The lifting arm of a robot is a pair of welded trusses in 25 mm steel box section. Each truss needs the same end piece at shoulder and elbow, to hold a pivot bearing: 100 a year.

Datum is the pivot axis, with the truss running forward.
- Spherical plain bearing, outer race 35 mm by 12 mm, central in the truss's thickness. It must be held endways both ways and be replaceable.
- The lower tube runs level, its centreline 32 mm below the axis, and ends 32 mm ahead of it.
- The upper tube also ends 32 mm ahead. At the shoulder its centreline is there 11.5 mm above the axis and rises at 20°; at the elbow, 8 mm and 10°.
- At the shoulder, a hull wall lies 45 mm below the axis. The arm comes down to 9° above level and must not touch it.
- Load: about 4 kN a bearing, outdoors.

Because it is welded to steel tubes, the block is S355, milled from flat bar as thick as the tubes, 25 mm. One shape serves both ends: its front face runs from 28 mm above the axis to 47 mm below, which covers either upper tube and leaves a 2.5 mm weld land under the lower one.

From that land the underside slopes straight up to the back. With the arm at 9°, the lower front corner is 47 × cos 9° − 32 × sin 9° = 41.4 mm below the axis, so it clears the wall by 3.6 mm.

The race sits in a 34.98 mm bore between two circlips, in grooves 37 mm across and 1.6 mm wide. Welding would pull a finished bore out of round and out of line, so bore and grooves are cut afterwards. Behind the bore 6.5 mm of steel remains, and 5.5 mm behind the grooves. The race presses its seat with only 4,000 / (35 × 12) = 9.5 MPa.

The model, in FreeCAD:

```python
"""Pivot block."""

import FreeCAD as App
import Part
from FreeCAD import Vector

PIVOT_SEAT = 34.98
RACE_W = 12
CIRCLIP_D = 37
CIRCLIP_GROOVE = 1.6
TRUSS = 25
BLOCK_FACE = 32
CHORD_V = -32
BLOCK_FOOT = CHORD_V - TRUSS / 2 - 2.5  # a land for the chord's weld, which clears the hull's side with the arm right down

corners = [(BLOCK_FACE, 28), (-24, 24), (-24, -20), (BLOCK_FACE, BLOCK_FOOT)]
points = [Vector(-TRUSS / 2, y, z) for y, z in corners]
block = Part.Face(Part.makePolygon(points + points[:1])).extrude(Vector(TRUSS, 0, 0))

back_edges = [e for e in block.Edges
              if abs(e.CenterOfMass.y + 24) < 1e-4 and abs(e.Length - TRUSS) < 1e-4]
block = block.makeFillet(20, back_edges)

block = block.cut(Part.makeCylinder(PIVOT_SEAT / 2, TRUSS, Vector(-TRUSS / 2, 0, 0), Vector(1, 0, 0)))
for x in (RACE_W / 2 + CIRCLIP_GROOVE, -RACE_W / 2):
    block = block.cut(Part.makeCylinder(CIRCLIP_D / 2, CIRCLIP_GROOVE, Vector(x, 0, 0), Vector(-1, 0, 0)))

result = block
Part.show(result)
```
